The painted body of a small robot car, styled as a boxy off-roader; 60 a year, with no budget for moulds. Origin: floor of the hall, midway between the axles, x to the tail, mm.
- It rests on four pillars, 5.5 hexagon with M3 thread, tops at z = 139.5, at (−25 and 122, ±48), and, once the antenna is unscrewed, lifts straight off without unplugging any lead.
- Tyres, 65 × 25: front at (−90, ±90.5), steering up to 33° about kingpins at (−90, ±70); rear at (90, ±92.5).
- Crash foam on the chassis ends at x = −145 in front and x = 141 behind, and should stand just clear.
- Reach from outside: a charge socket facing forward at x = −126, z = 66; an antenna socket (y = 0) and a switch (y = −21), both facing rearward at z = 84.
- The roof carries five 30 mm marker feet, and a 200 N hand at x = −25 or 53.
- Room: 330 × 250 × 160.

Without moulds, printing in nylon powder gives the whole body in one piece: 2 mm PA12, printed roof down, filled and painted. It measures 296 × 222, with the roof at 145.

The hand on the roof decides the inside. Ribs 2.4 thick and 20 deep join the four pillar bosses, with one more across the middle. Over the 96 mm between pillars, 200 × 96/4 = 4,800 N·mm on 160 mm³ is 30 MPa with the skin ignored, below the 45 or so at which the nylon breaks. The four between bosses taper to 9 at their ends, where bending fades.

Each boss has a 7 mm socket with a chamfered mouth, so the body finds its pillars as it comes down. Bumper and rear wall stand 1 mm off the foam. Sockets and switch stay on the chassis: the body only has a recess with a 12 mm plug hole, a 13 mm antenna hole and a 20 × 28 finger opening.

The model, in build123d:

```python
"""Shell."""

import math
from build123d import *

UP = (Align.CENTER, Align.CENTER, Align.MIN)
LEFT, RIGHT = SIDES = (-1, 1)
M3_CLEAR = 3.4
WHEELBASE = 180
FRONT_AXLE, REAR_AXLE = -WHEELBASE / 2, WHEELBASE / 2
TYRE_D = 65
AXLE_Z = TYRE_D / 2
WALL = 2
BODY_HALF, BODY_FRONT, BODY_REAR = 97, -137, 144
WAIST_Z, WAIST_BEVEL = 116, 3
WING_KNEE, WING_Z = -76, 109  # the wings fall from the knee to their front edge
ROOF_Z, ROOF_HALF, ROOF_FRONT = 145, 90, -53
CABIN_HALF, CABIN_FRONT, EDGE_R = 93, -59, 1
BONNET_FRONT, BONNET_HALF, BONNET_HALF_REAR, BONNET_EDGE_R = -132, 70, 83, 3
GRILLE_FRONT, GRILLE_HALF, GRILLE_Z, GRILLE_EDGE_R = -142, 70, 107, 2
SILL_Z, SILL_HALF, SILL_EDGE_Z, SILL_TOP = 30, 104, 34, 41
NOSE_Z, TAIL_Z = 50, 35  # lower edge of the shell before and behind the wheels
BUMPER_FRONT, BUMPER_HALF, BUMPER_HALF_REAR, BUMPER_EDGE_Z, BUMPER_TOP = -148, 103, 110, 59, 63
TAIL_BUMPER_REAR, TAIL_BUMPER_TOP = 148, 44
FRONT_ARCH = [(-129, 20), (-125, 68), (-110, 86), (-70, 86), (-53, 70), (-52, 20)]  # x, z along the lip
REAR_ARCH = [(55, 20), (57, 45), (72, 64), (113, 64), (144, 20)]  # its rear leg runs straight out to the bumper
FLARE_W, FLARE_CREASE, FLARE_HALF, FLARE_LIP = 13, 104, 111, 3  # a flat shelf out to the crease, then a bevel down to the lip
FLARE = [(BODY_HALF - WALL, FLARE_W), (FLARE_CREASE, FLARE_W), (FLARE_HALF, FLARE_LIP)]  # y, and how far the flare's skin lies outside the lip
FLARE_ROOM = [(CABIN_HALF, FLARE_W - WALL), (FLARE_CREASE - WALL / 2, FLARE_W - WALL), (FLARE_HALF - WALL, 0), (FLARE_HALF + WALL, 0)]
RECESS_W, RECESS_H, RECESS_Z = 28, 13, 66
RECESS_DEEP = 10
PILLAR_X, PILLAR_Y = (-25, 122), 48
PILLARS = [(x, side * PILLAR_Y) for x in PILLAR_X for side in SIDES]
BOSS_D, BOSS_SOCKET_D, BOSS_SOCKET_DEEP, BOSS_LEAD_IN = 11, 7, 5.5, 1
RIB_T, RIB_H, BUMPER_RIB_Y = 2, 9, 75
BEAM_T, BEAM_H, BEAM_LEVEL = 2.4, 20, 24  # deep ribs under the middle of the roof, level so far to each side of their middle
PLUG_HOLE, ANTENNA_HOLE, SWITCH_WINDOW, WINDOW_CORNER = 12, 13, (20, 28), 3  # charging plug, antenna and a finger reach the chassis
PLATE_T = 2
SPACER_L = 30
PILLAR_L = 50
ROOF_PILLAR_L = 70
FLOOR_TOP = AXLE_Z - SPACER_L / 2
DECK_Z = FLOOR_TOP + PILLAR_L
DECK_TOP = DECK_Z + PLATE_T
PILLAR_TOP = DECK_TOP + ROOF_PILLAR_L
SMA_Z = 84
SWITCH_AT = (-21, SMA_Z)


def grown(line, by):
    """The open line of an arch, moved outward with mitred corners; its feet stay level."""
    ways = [math.atan2(b[1] - a[1], b[0] - a[0]) for a, b in zip(line, line[1:])]
    corners = [(x - by * math.sin((a + b) / 2) / math.cos((a - b) / 2), z + by * math.cos((a + b) / 2) / math.cos((a - b) / 2)) for (x, z), a, b in zip(line[1:], ways, ways[1:])]
    return [(line[0][0] - by / math.sin(ways[0]), line[0][1]), *corners, (line[-1][0] - by / math.sin(ways[-1]), line[-1][1])]


def flares(steps, inset):
    """The four wheel-arch flares, of flat facets with mitred corners: the skin, or with an inset the room inside it."""
    with BuildPart() as part:
        for arch in (FRONT_ARCH, REAR_ARCH):
            for y, by in steps:
                with BuildSketch(Plane.XZ.offset(y)):
                    Polygon(*grown(arch, by)[::-1], align=None)
            loft(ruled=True)
        split(bisect_by=Plane.YZ.offset(BODY_FRONT + inset))
        split(bisect_by=Plane.YZ.offset(TAIL_BUMPER_REAR - inset), keep=Keep.BOTTOM)
        mirror(about=Plane.XZ)
    return part.part


def coachwork(inset):
    """Body, cabin, bonnet, grille, sills and bumpers as one solid: the skin, or with an inset the room inside it."""
    low = SILL_Z - 5 - inset
    with BuildPart() as part:
        with BuildSketch(Plane.XZ):
            Polygon((BODY_FRONT + inset, low), (BODY_REAR - inset, low), (BODY_REAR - inset, WAIST_Z - inset), (WING_KNEE, WAIST_Z - inset), (BODY_FRONT + inset, WING_Z - inset), align=None)
        extrude(amount=BODY_HALF - inset, both=True)
        chamfer([e for e in part.edges() if abs(e.center().Y) > CABIN_HALF and e.center().Z > WING_Z - inset], WAIST_BEVEL - inset / 2)
        with BuildPart() as cabin:
            for z, front, half in ((WAIST_Z - inset, CABIN_FRONT, CABIN_HALF), (ROOF_Z - inset, ROOF_FRONT, ROOF_HALF)):
                with BuildSketch(Plane.XY.offset(z)):
                    with Locations(((front + BODY_REAR) / 2, 0)):
                        Rectangle(BODY_REAR - front - 2 * inset, 2 * (half - inset))
            loft(ruled=True)
            if not inset:
                fillet([e for e in cabin.edges() if e.center().Z > WAIST_Z + EDGE_R], EDGE_R)
        with BuildPart() as bonnet:
            with BuildSketch(Plane.XY.offset(WAIST_Z - inset)):
                Polygon((BONNET_FRONT + inset, inset - BONNET_HALF), (WING_KNEE, inset - BONNET_HALF_REAR), (WING_KNEE, BONNET_HALF_REAR - inset), (BONNET_FRONT + inset, BONNET_HALF - inset), align=None)
            extrude(amount=GRILLE_Z - WAIST_Z)
            if not inset:
                fillet(bonnet.edges().group_by(Axis.Z)[-1].sort_by(Axis.X)[0], BONNET_EDGE_R)
        with BuildSketch(Plane.XZ) as grille:
            Polygon((GRILLE_FRONT + inset, low), (BODY_FRONT + inset, low), (BODY_FRONT + inset, WING_Z - inset), (GRILLE_FRONT + inset, GRILLE_Z - inset), align=None)
            if not inset:
                fillet(grille.vertices().group_by(Axis.X)[0].sort_by(Axis.Y)[-1], GRILLE_EDGE_R)
        extrude(amount=GRILLE_HALF - inset, both=True)
        with BuildPart():  # front bumper, whose ends sweep out into the flares
            front, back = BUMPER_FRONT + inset, FRONT_ARCH[0][0]
            with BuildSketch(Plane.XZ):
                Polygon((front, low), (back, low), (back, BUMPER_TOP - inset), (GRILLE_FRONT + inset, BUMPER_TOP - inset), (front, BUMPER_EDGE_Z - inset / 2), align=None)
            extrude(amount=BUMPER_HALF_REAR, both=True)
            with BuildSketch():
                Polygon((BUMPER_FRONT, inset - BUMPER_HALF), (back, inset - BUMPER_HALF_REAR), (back, BUMPER_HALF_REAR - inset), (BUMPER_FRONT, BUMPER_HALF - inset), align=None)
            extrude(amount=WAIST_Z, mode=Mode.INTERSECT)
        with Locations((BODY_REAR - inset, 0, low)):  # rear bumper
            Box(TAIL_BUMPER_REAR - BODY_REAR, 2 * (BODY_HALF - inset), TAIL_BUMPER_TOP - inset - low, align=(Align.MIN, Align.CENTER, Align.MIN))
        with BuildSketch(Plane.YZ.offset(FRONT_ARCH[-1][0])):  # sills
            side = [(SILL_HALF - inset, low), (SILL_HALF - inset, SILL_EDGE_Z - inset / 2), (BODY_HALF - inset, SILL_TOP - inset / 2)]
            Polygon(*side, *[(-y, z) for y, z in side[::-1]], align=None)
        extrude(amount=REAR_ARCH[0][0] - FRONT_ARCH[-1][0])
    return part.part


def roof_beam(middle, half, level):
    """A rib seen from the side: deep along its middle, and rising to the depth of the others at both ends."""
    top = ROOF_Z - WALL
    side = [(half, top), (half, top - RIB_H), (level, top - BEAM_H)]
    with BuildSketch() as beam:
        Polygon(*[(middle - u, z) for u, z in side], *[(middle + u, z) for u, z in side[::-1]], align=None)
    return beam.sketch


skin, room, arches, arch_room = coachwork(0), coachwork(WALL), flares(FLARE, 0), flares(FLARE_ROOM, WALL)
with BuildPart() as shell:
    add(skin)
    add(arches)
    add(room, mode=Mode.SUBTRACT)
    add(arch_room, mode=Mode.SUBTRACT)
    with Locations(*[(BUMPER_FRONT + WALL / 2, side * BUMPER_RIB_Y, NOSE_Z) for side in SIDES]):  # ribs behind the bumper
        Box(BODY_FRONT - BUMPER_FRONT, RIB_T, BUMPER_EDGE_Z - NOSE_Z, align=(Align.MIN, Align.CENTER, Align.MIN))
    with BuildSketch(Plane.XZ):  # lower edge
        front, rear = BUMPER_FRONT - WALL, TAIL_BUMPER_REAR + WALL
        Polygon((front, 0), (rear, 0), (rear, TAIL_Z), (REAR_AXLE, TAIL_Z), (REAR_AXLE, SILL_Z), (FRONT_AXLE, SILL_Z), (FRONT_AXLE, NOSE_Z), (front, NOSE_Z), align=None)
    extrude(amount=FLARE_ROOM[-1][0], both=True, mode=Mode.SUBTRACT)
    with BuildSketch(Plane.XZ):  # walls of the recess for the charge socket
        back, floor, ceiling = GRILLE_FRONT + RECESS_DEEP + WALL, RECESS_Z - RECESS_H / 2 - WALL, RECESS_Z + RECESS_H / 2 + WALL
        Polygon((BUMPER_FRONT, floor), (back, floor), (back, ceiling), (GRILLE_FRONT, ceiling), (GRILLE_FRONT, BUMPER_TOP), (BUMPER_FRONT, BUMPER_EDGE_Z), align=None)
    extrude(amount=RECESS_W / 2 + WALL, both=True)
    with Locations((GRILLE_FRONT + RECESS_DEEP, 0, RECESS_Z)):
        Box(2 * RECESS_DEEP, RECESS_W, RECESS_H, align=(Align.MAX, Align.CENTER, Align.CENTER), mode=Mode.SUBTRACT)
        Cylinder(PLUG_HOLE / 2, 3 * WALL, rotation=(0, 90, 0), mode=Mode.SUBTRACT)
    with BuildSketch(Plane.XY.offset(ROOF_Z - WALL)):  # ribs under the roof
        with Locations(*[(x, 0) for x in PILLAR_X]):
            Rectangle(RIB_T, 2 * ROOF_HALF)
        with Locations(*[((ROOF_FRONT + BODY_REAR - WALL) / 2, side * PILLAR_Y) for side in SIDES]):
            Rectangle(BODY_REAR - ROOF_FRONT - WALL, RIB_T)
    extrude(amount=-RIB_H)
    middle, boss = sum(PILLAR_X) / 2, BOSS_SOCKET_D / 2 + BOSS_LEAD_IN
    for x, side in zip(PILLAR_X, SIDES):  # four beams from boss to boss, and one across the middle
        extrude(Plane.XZ.offset(side * PILLAR_Y) * roof_beam(middle, PILLAR_X[1] - middle - boss, BEAM_LEVEL), amount=BEAM_T / 2, both=True)
        extrude(Plane.YZ.offset(x) * roof_beam(0, PILLAR_Y - boss, BEAM_LEVEL / 2), amount=BEAM_T / 2, both=True)
    extrude(Plane.YZ.offset(middle) * roof_beam(0, ROOF_HALF, PILLAR_Y + BEAM_T), amount=BEAM_T / 2, both=True)
    with Locations(*[(x, y, PILLAR_TOP - BOSS_SOCKET_DEEP) for x, y in PILLARS]):  # bosses that centre the pillars
        Cylinder(BOSS_D / 2, ROOF_Z - WALL - PILLAR_TOP + BOSS_SOCKET_DEEP, align=UP)
        Cylinder(BOSS_SOCKET_D / 2, BOSS_SOCKET_DEEP, align=UP, mode=Mode.SUBTRACT)
        Cone(BOSS_SOCKET_D / 2 + BOSS_LEAD_IN, BOSS_SOCKET_D / 2, BOSS_LEAD_IN, align=UP, mode=Mode.SUBTRACT)
        Cylinder(M3_CLEAR / 2, ROOF_Z, align=UP, mode=Mode.SUBTRACT)
    with BuildSketch(Plane.YZ.offset(BODY_REAR)):  # openings for the antenna and the switch
        with Locations((0, SMA_Z)):
            Circle(ANTENNA_HOLE / 2)
        with Locations(SWITCH_AT):
            RectangleRounded(*SWITCH_WINDOW, WINDOW_CORNER)
    extrude(amount=-WALL, mode=Mode.SUBTRACT)

result = shell.part
```
